Two ball bearings in a drone motor need their inner rings held apart while a cap clamps the whole row on the shaft, with up to about 3 kN.

Heights are from the top of the lower inner ring:
- The upper inner ring starts at 3.7 mm. Both rings are 15 mm in bore and 19.2 outside.
- The shaft is 14.99 mm, with a 0.3 mm chamfer at its end. It arrives last, from below.
- Round the gap, which does not turn, are a spring washer up to 1.4 mm and a housing shoulder from 1.6 to 3.7 mm, both 23 mm in bore.

Until the shaft comes, the piece lies loose in that 23 mm hole, out of sight, and the shaft must still find it. The ring faces must stay square to the shaft. Some damp gets in. 3,000 a year.

The body is a plain sleeve, 18 mm outside and 15.1 in bore, so it touches only the inner rings. Its smaller end face has about 51 mm², which puts 3 kN at 59 MPa, easy for stainless 303.

Finding the shaft blind is the real problem. A loose 18 mm sleeve could lie 2.5 mm off centre in the 23 mm hole. A rim of 21.8 mm, 1 mm high at mid-length, cuts that to 0.6 mm. A 0.5 mm chamfer at the lower end of the bore and the shaft's own 0.3 mm then catch it. Once centred by the shaft, the rim runs 0.6 mm clear all round.

It is turned from bar and parted off. Then both faces are ground to 3.7 mm and parallel within 0.01 mm, since a wedge would tilt the rings when clamped.

CAD program (CadQuery, mm):

```python
"""Spacer."""

import cadquery as cq

BEARING_W = 7
LOWER_BEARING_Z = 13.5
UPPER_BEARING_Z = 24.2
LOWER_BEARING_TOP = LOWER_BEARING_Z + BEARING_W
SPACER_D, SPACER_BORE = 18, 15.1
SPACER_H = UPPER_BEARING_Z - LOWER_BEARING_TOP
SPACER_RIM_D, SPACER_RIM_H, SPACER_LEAD_IN = 21.8, 1, 0.5  # the rim keeps the spacer in line until the shaft comes, and clears the wave washer

rim = (
    cq.Workplane("XY")
    .workplane(offset=SPACER_H / 2)
    .circle(SPACER_RIM_D / 2)
    .extrude(SPACER_RIM_H / 2, both=True)
)

spacer = (
    cq.Workplane("XY")
    .circle(SPACER_D / 2)
    .extrude(SPACER_H)
    .union(rim)
    .faces("<Z")
    .workplane()
    .hole(SPACER_BORE)
    .faces("<Z")
    .edges(cq.selectors.RadiusNthSelector(0))
    .chamfer(SPACER_LEAD_IN)
)

result = spacer
```
